A cam-driven lever in a circuit breaker's closing mechanism swings about 23 degrees on this fixed pivot, 10,000 times in its life. The pivot spans two 5 mm steel walls with 16 mm bores, whose middles are 132 mm apart and can shift by 1.5 mm when the frame is welded; the lever's two bronze bushes, 16 mm in bore and 15 mm long, are centred 36 and 66 mm from the left wall's middle. It is slid in from the left through 17 mm holes in three further walls, may be loaded with up to 3.2 kN (135 N m on the main shaft over a 42 mm arm), and is needed 1,500 times a year.

It must pass endwise through five walls and two bushes, so it can have no shoulder. I make it a plain shaft of 15.95 mm from bright C45 bar, ground centreless to run in the 16 mm bores.

Two clips hold it, one on each side of the right wall, with 0.2 mm of play at each. The left end is free and stands 4 mm past its wall. If welding moves that wall by 1.5 mm, the shaft still fills the bore. Clips at both walls would have to match a distance that varies from frame to frame.

The 3.2 kN is an upper limit, since most of the cam's push goes straight on into the drive link. Shared between the bushes, it bends the shaft with 1,240 N x 66 mm = 82 N m, or about 206 MPa, which C45 bright bar bears. The grooves are 12 mm in diameter and lie beside the right wall, where there is hardly any bending.

The model, in OpenSCAD:

```openscad
// Lever shaft, along x. x = 0 is the middle of the breaker; the left wall's middle is at x = 50, the right wall's at x = 182.

$fn = 96;

RUN = 0.05;
PLAY = 0.2;  // end play between neighbours on a pin
WALL_XS = [-182, -50, 50, 182];
WALL_T = 5;
BAY_IN = WALL_XS[2] + WALL_T / 2;  // faces of the fourth bay
BAY_OUT = WALL_XS[3] - WALL_T / 2;
PIVOT_D = 16;

BAY_FACES = [BAY_IN - WALL_T, BAY_OUT + WALL_T];
past = 4;
clip = 12;  // DIN 6799: groove
clip_t = 1.3;  // thickness

// Where two clips begin that hold a shaft outside the faces at start and end.
function clip_seats(start, end) = [start - PLAY - clip_t, end + PLAY];

LEVER_SEATS = clip_seats(BAY_OUT, BAY_FACES[1]);

// A chamfered shaft along z with DIN 6799 grooves that begin at the lengths given.
module shaft(d, start, end, grooves = [], lead = 1) {
    rotate_extrude()
        polygon(concat(
            [[0, start], [d / 2 - lead, start], [d / 2, start + lead]],
            [for (s = grooves)
                let (a = s - 0.025, b = s + clip_t + 0.025)
                each [[d / 2, a], [clip / 2, a], [clip / 2, b], [d / 2, b]]],
            [[d / 2, end - lead], [d / 2 - lead, end], [0, end]]
        ));
}

rotate([0, 90, 0])
    shaft(PIVOT_D - RUN, BAY_FACES[0] - past, BAY_FACES[1] + past, LEVER_SEATS, 0.5);
```
